An upright oil cylinder moves the guide vanes of a water turbine. Its lower end is held by a lug, and the lug by a gusset on the inlet pipe. The two stand at right angles, and this part joins them.

- Above: the lug's foot, 30 mm thick along the shaft and 80 mm long across it.
- Below: the gusset, 30 mm thick across the shaft and 100 mm long along it. Its height can be suited to this part.
- The lug is centred across the gusset's thickness, and 5 mm from the middle of the gusset's length.
- The cylinder presses down with up to 19.6 kN when it shuts the vanes, and pulls up with 12.5 kN when it opens them. The force stays within half a degree of upright.
- It reverses whenever the river or the load changes.
- Damp house, up to 40 °C.
- 30 a year.

Lug and gusset cross each other, so welded edge to edge they would meet only on a square of 30 × 30 mm. A flat plate between them gives the lug its full length to be welded on, and the gusset 80 mm.

I cut it from 20 mm S235 plate, 80 mm along the shaft and 100 mm across. The lug's foot then has 10 mm of plate beyond its ends and 25 mm beside it, enough for a weld all round.

The lug stands out 25 mm over each side of the gusset. That part brings 19.6 × 25 / 80 = 6.1 kN, which bends the plate with 6,100 × 12.5 = 77,000 N mm. Over a section 80 mm wide and 20 mm thick, the stress is 14 MPa. This leaves a good margin for a load that reverses for years.

The corners are rounded to 8 mm. No face needs machining, and the seat is painted with the case.

CAD program (OpenSCAD, mm):

```openscad
// Servo seat.

$fn = 96;

SERVO_SEAT_T = 20;

size = [80, 100];
corner_r = 8;

module rounded_rectangle(size, r) {
    offset(r = r)
        square([size[0] - 2 * r, size[1] - 2 * r], center = true);
}

linear_extrude(height = SERVO_SEAT_T)
    rounded_rectangle(size, corner_r);
```
